Between the fixed base of a cabinet hinge and the arm on which the door swings sits one part that gives both adjustments. Datum: its front plane at the frame's edge; x toward the door, z into the opening.

- It slides 3.5 mm in x over a base 16.8 mm wide, resting at z 4.8 near x −29.
- Cross pins, 2.2 mm: one travels with it at x −4.5, z 6.2; one fixed to the base passes it between x −9.4 and −12.9, z 3.6.
- A vertical cam journal, 7.2 mm, turns at x −30.
- The arm's plate, 16.8 mm wide and 1.5 mm thick, slides in z on the front. A 2.7 mm cam peg there sweeps 2.6 mm to each side at z 6.9, and needs springy friction.
- A screwdriver must reach the frame screw at x −18.5.
- The opening door's corner rises to z 2.8 at x −3.5. The flange of its hinge cup, at mid-width, rises to z 3.2 at x −2.3 and 2.9 at x −1.2.
- Load: 75 N sideways and 35 N along x, at x 1.8, z down to −10.2.
- Yearly need: 2,000,000.

An inverted channel wraps the base and carries both slides. It is 19.4 mm wide in 1.2 mm DC01, so it is 17.0 mm inside and runs with 0.1 mm each side. The top is 6 mm high over the rear cam and steps up to 11.5 mm to make room for the front face.

That face is folded down and would flex alone, so a tenon at each side is staked into the leg. Two ribs, 0.2 mm high, hold the arm's plate off it, and the riveted cam bows the sheets to keep friction. Two ears, 17.0 mm apart, guide the plate's edges and take the 75 N.

The legs are cut back to z 3.2 at the front, above the door's corner. The face ends there too. The cup's flange peaks behind it, in the hollow between the legs, and passes 0.3 mm under the face and 0.5 mm under the legs. A window up to 14.6 mm wide opens over the frame screw.

The blank carries its reliefs and mortises. A transfer die folds, forms and stakes it, and pierces the pin holes last so that they line up. Carbonitriding and nickel follow.

The part in CadQuery (millimetres):

```python
"""Carrier."""

from math import cos, pi, radians, sin, tan

import cadquery as cq


def mirrored(half):
    """A whole outline from its corners on the +y side."""
    return half + [(x, -y, *radius) for x, y, *radius in reversed(half)]


DOOR_EDGE, DOOR_GAP = 20, 4.6  # door's edge to the bore's centre, and door to frame
OVERLAY, FRAME_T = 14.3, 19.4  # 9/16 inch overlay; the base's tabs pass over a standard 3/4 inch face frame
PIVOT = cq.Vector(-12.8, 0, 4.8)  # from the middle of the hinge cup's underside; so placed that a square-edged 19 mm door opens fully and clears the frame
PLAY, FIT = 0.2, 0.1  # between sheets that slide, and in the pivot and the cams
CUP_DEPTH = 10.8
GUIDE_D = 2.2
GUIDE_HOLE = GUIDE_D + PLAY
DEPTH_JOURNAL = 7.2
DEPTH_RANGE = (-0.5 - FIT, 2.8 + FIT)
SIDE_PEG = 2.7
SIDE_RANGE = (-2 - FIT, 3 + FIT)
RIB_W, RIB_H, RIB_ANGLE = 1.2, 0.2, 30
DEPTH_THROW, SIDE_THROW = [(high - low) / 2 for low, high in (DEPTH_RANGE, SIDE_RANGE)]
DEPTH_MIDDLE, SIDE_MIDDLE = sum(DEPTH_RANGE) / 2, sum(SIDE_RANGE) / 2
ARM_BACK = -1.6
SIDE_CAM_Z = 14.5
CARRIER_AT = PIVOT + cq.Vector(ARM_BACK - RIB_H, 0, OVERLAY - DOOR_EDGE - PIVOT.x)
CARRIER_T, CARRIER_L, CARRIER_W, EDGE_R, KNEE_R, RAMP_X = 1.2, 35.4, 19.4, 2, 3.6, (-24, -10.5)
REAR_H, FRONT_H, EAR_TOP = 6, 11.5, 8.4  # heights
FACE_W, RELIEF_X, NOTCH_L, NOTCH_W, EAR_END, TOOTH_X, TOOTH_R, FACE_RIB_Y = 13, -2.6, 2.5, 4, 4, (-1.3, 1), 0.6, 5.7
LEG_FOOT, FACE_FOOT, LEG_CUT_X = 0.3, 3.2, (-7.3, -4)  # the front stands clear of the swinging flange and of the door's corner
TENON_Z, TENON_H, APRON_W, APRON_TOP = 5.5, 2, CARRIER_W - 2 * CARRIER_T - PLAY, 8.4  # the face widens, and a tenon is staked in each leg
DEPTH_CAM_X = -30
FRONT_PIN = cq.Vector(-4.5, 0, 6.2)
DENT_Y, DENT = -6, (5.6, 1.2, 0.25)  # shallow impression beside the depth cam
WINDOW = mirrored([(-8, 2.3, 3.5), (-12.2, 7.3, 3.5), (-25, 7.3, 4)])
EAR_L, EAR_R, EAR_BEND, EAR_TIP = 4, 1, 35, 1  # the ear guides the arm's edge, and its tip turns in before it
SIDE_SLOT_Z = PIVOT.z + SIDE_CAM_Z - CARRIER_AT.z - SIDE_MIDDLE
BASE_X = PIVOT.x - (CUP_DEPTH - PIVOT.z) - DOOR_GAP - FRAME_T / 2 - CARRIER_AT.x
REAR_PIN = cq.Vector(FRAME_T / 2 - GUIDE_HOLE / 2, 0, 3.6)
PIN_SLOT_X = BASE_X + REAR_PIN.x - DEPTH_MIDDLE


def rounded(outline):
    """A sketch of an outline whose corners may each have a radius."""
    corners = [cq.Vector(x, y, 0) for x, y, *_ in outline]
    shape = cq.Sketch().face(cq.Wire.makePolygon(corners, close=True))
    for x, y, *radius in outline:
        if radius:
            shape = shape.reset().vertices(cq.selectors.NearestToPointSelector((x, y, 0))).fillet(radius[0])
    return shape.reset()


def across(view, width):
    """A side view, extruded to a width about the middle."""
    return cq.Workplane("XZ").placeSketch(view).extrude(width / 2, both=True)


def ribs(x):
    """Two low ribs that stand on the face, at x."""
    low, high = FACE_RIB_Y - RIB_W / 2, FACE_RIB_Y + RIB_W / 2
    slope = RIB_H / tan(radians(RIB_ANGLE))
    return (
        cq.Workplane("XY", origin=(x, 0, FACE_FOOT))
        .polyline([(0, low), (RIB_H, low + slope), (RIB_H, high - slope), (0, high)])
        .close()
        .extrude(FRONT_H - EDGE_R - FACE_FOOT)
        .mirror("XZ", union=True)
    )


def carrier_form(inside, steps=12):
    """A block that lies so far inside the channel's outer face. Its top rises in an S, and its shoulders swell at the knee."""
    sections = []
    for k in range(steps + 1):
        run = (RELIEF_X - RAMP_X[0]) * k / steps
        rise = (FRONT_H - REAR_H) * sin(pi / 2 * min(1, run / (RAMP_X[1] - RAMP_X[0]))) ** 2
        height = REAR_H + rise - inside
        section = (
            cq.Sketch()
            .rect(CARRIER_W - 2 * inside, height)
            .vertices(">Y")
            .fillet(EDGE_R + (KNEE_R - EDGE_R) * sin(pi * k / steps) ** 2 - inside)
            .reset()
        )
        sections.append(section.moved(cq.Location(cq.Vector(0, height / 2, run))))
    start = cq.Workplane("YZ", origin=(RAMP_X[0], 0, 0))
    rear = start.placeSketch(sections[0]).extrude(-(CARRIER_L + RAMP_X[0]))
    wires = [section.faces().val().outerWire().moved(start.plane.location) for section in sections]
    return cq.Workplane(obj=cq.Solid.makeLoft(wires)).union(rear)


def carrier_shell():
    """The carrier as formed, before it is trimmed and pierced."""
    bend = radians(EAR_BEND)
    outer_r = EAR_R + CARRIER_T
    ear = (
        cq.Workplane("XY")
        .moveTo(RELIEF_X, CARRIER_W / 2)
        .hLine(EAR_L)
        .tangentArcPoint((outer_r * sin(bend), -outer_r * (1 - cos(bend))))
        .polarLine(EAR_TIP, -EAR_BEND)
        .polarLine(CARRIER_T, -EAR_BEND - 90)
        .polarLine(EAR_TIP, 180 - EAR_BEND)
        .tangentArcPoint((-EAR_R * sin(bend), EAR_R * (1 - cos(bend))))
        .hLine(-EAR_L)
        .close()
        .extrude(FRONT_H)
    )
    ear = ear.intersect(across(rounded([
        (RELIEF_X, 0), (EAR_END, 0), (EAR_END, EAR_TOP), (TOOTH_X[1], EAR_TOP), (TOOTH_X[1], FRONT_H, TOOTH_R),
        (TOOTH_X[0], FRONT_H, TOOTH_R), (TOOTH_X[0], EAR_TOP, TOOTH_R), (RELIEF_X, EAR_TOP),
    ]), 2 * CARRIER_W))

    face = (
        cq.Workplane("XZ")
        .moveTo(RELIEF_X, FRONT_H)
        .lineTo(-EDGE_R, FRONT_H)
        .tangentArcPoint((0, FRONT_H - EDGE_R), relative=False)
        .lineTo(0, FACE_FOOT)
        .lineTo(-CARRIER_T, FACE_FOOT)
        .lineTo(-CARRIER_T, FRONT_H - EDGE_R)
        .tangentArcPoint((-EDGE_R, FRONT_H - CARRIER_T), relative=False)
        .lineTo(RELIEF_X, FRONT_H - CARRIER_T)
        .close()
        .extrude(FACE_W / 2, both=True)
    )
    apron = cq.Workplane("XY", origin=(-CARRIER_T / 2, 0, FACE_FOOT)).box(
        CARRIER_T, CARRIER_W, APRON_TOP - FACE_FOOT, centered=(True, True, False))
    # a tab, lanced out of the bend, backs the arm's plate
    tab = cq.Workplane("XY", origin=(-CARRIER_T / 2, 0, FRONT_H - EDGE_R)).box(
        CARRIER_T, NOTCH_W, EDGE_R, centered=(True, True, False))
    dent = cq.Workplane("XY", origin=(DEPTH_CAM_X, DENT_Y, REAR_H - DENT[2])).box(
        *DENT, centered=(True, True, False))

    return (
        carrier_form(0)
        .cut(carrier_form(CARRIER_T))
        .union(face)
        .union(ear)
        .union(ear.mirror("XZ"))
        .union(apron)
        .union(ribs(0))  # the arm slides on these ribs
        .cut(ribs(-CARRIER_T))
        .union(tab)
        .cut(dent)
    )


carrier = carrier_shell()
carrier = carrier.cut(cq.Workplane("XY").placeSketch(rounded(WINDOW)).extrude(FRONT_H))
carrier = carrier.cut(cq.Workplane("XY").center(DEPTH_CAM_X, 0).circle((DEPTH_JOURNAL + FIT) / 2).extrude(FRONT_H))

# for the side cam's peg
carrier = carrier.cut(
    cq.Workplane("YZ", origin=(0, 0, SIDE_SLOT_Z))
    .slot2D(2 * SIDE_THROW + PLAY + SIDE_PEG + FIT, SIDE_PEG + FIT)
    .extrude(-NOTCH_L)
)

# the face meets each leg only by its tenon, which is staked to fill its mortise
GAP_H = APRON_TOP - TENON_Z - TENON_H / 2
carrier = carrier.cut(
    cq.Workplane("YZ", origin=(0, 0, TENON_Z))
    .rarray(APRON_W + PLAY / 2, TENON_H + GAP_H, 2, 2)
    .rect(PLAY / 2, GAP_H)
    .extrude(-CARRIER_T)
)

notch = (
    cq.Workplane("XY", origin=(-NOTCH_L / 2, 0, FRONT_H))
    .rect(NOTCH_L, NOTCH_W)
    .extrude(-EDGE_R)
    .cut(cq.Workplane("XY", origin=(-CARRIER_T / 2, 0, FRONT_H)).rect(CARRIER_T, NOTCH_W - PLAY).extrude(-EDGE_R))
)
carrier = carrier.cut(notch)

carrier = carrier.cut(across(rounded([
    (-CARRIER_L, -1), (EAR_END, -1), (EAR_END, FACE_FOOT), (LEG_CUT_X[1], FACE_FOOT, EDGE_R),
    (LEG_CUT_X[0], LEG_FOOT, EDGE_R), (-CARRIER_L, LEG_FOOT),
]), 2 * CARRIER_W))
carrier = carrier.cut(
    cq.Workplane("XZ").center(FRONT_PIN.x, FRONT_PIN.z).circle(GUIDE_HOLE / 2).extrude(CARRIER_W, both=True)
)
# slides on the rear pin
carrier = carrier.cut(
    cq.Workplane("XZ")
    .center(PIN_SLOT_X, REAR_PIN.z)
    .slot2D(2 * (DEPTH_THROW + PLAY) + GUIDE_HOLE, GUIDE_HOLE)
    .extrude(CARRIER_W, both=True)
)

result = carrier
```
